A travelling bridge is driven at both ends from one gearmotor at mid-span, and this is the shafting between. On each side the line starts 3 mm from mid-span and ends at 3,975 mm. It is split into two equal lengths with a 2 mm gap, inside a clamp coupling 190 mm long. The inner end sits in the motor's hollow shaft and the outer end in an 80 mm long pinion. All bores are 50 mm, with 14 × 9 keys. Two bearings with adapter sleeves grip the outer length.

Each side carries 360 N m at the drive's peak, or 720 if one side does all the work. One pattern should fit all four places; that makes 24 a year.

The line's ends and gap give four equal lengths of 1,985 mm. Each has a hub at both ends, so I put the same keyseat at both ends and the shafts become interchangeable.

The keyseats are 70 mm long, 14 wide and 5.5 deep, and stop 8 mm short of the shaft's end, inside the 80 mm pinion. With 44.5 mm left under the seat, 360 N m gives 21 MPa of shear, and 720 gives 42. The key's flank sees 14.4 kN/(3.5 × 56) = 73 MPa at 360 N m. Over the whole side the line twists by about 1.7 degrees at peak, the same left and right when the load is centred.

C45 bar is sawn, keyseated and ground to 49.94 mm along its full length, so hubs, coupling and bearing sleeves slide on without steps. A 0.4 mm chamfer at each end leads them in.

CAD program (CadQuery, mm):

```python
"""Travel shaft."""

import cadquery as cq

# shaft diameter: key w, h, shaft_depth, hub_depth, DIN 6885
KEYS = {25: (8, 7, 4, 3.3), 30: (8, 7, 4, 3.3), 40: (12, 8, 5, 3.3), 50: (14, 9, 5.5, 3.8), 90: (25, 14, 9, 5.4)}
SHAFT_LEAD_IN = 0.4
SHAFT_PLAY = 0.06
TRAVEL_SHAFT = (50, 1985)  # diameter and length of stock, centred on its own z axis
TRAVEL_KEY_LENGTH, TRAVEL_KEY_AT = 70, TRAVEL_SHAFT[1] / 2 - 43


def ground_shaft(bar):
    d, length = bar
    r = (d - SHAFT_PLAY) / 2
    return cq.Workplane("XY").cylinder(length, r).edges("%CIRCLE").chamfer(SHAFT_LEAD_IN)


def keyed_shaft(bar, key_length, keys_at):
    """A ground shaft with DIN 6885 keyseats on its +y side."""
    d, _ = bar
    w, h, shaft_depth, _ = KEYS[d]
    keyseats = (
        cq.Workplane("XZ", origin=(0, d / 2 - shaft_depth, 0))
        .pushPoints([(0, z) for z in keys_at])
        .slot2D(key_length, w, 90)
        .extrude(-h)
    )
    return ground_shaft(bar).cut(keyseats)


result = keyed_shaft(TRAVEL_SHAFT, TRAVEL_KEY_LENGTH, (-TRAVEL_KEY_AT, TRAVEL_KEY_AT))
```
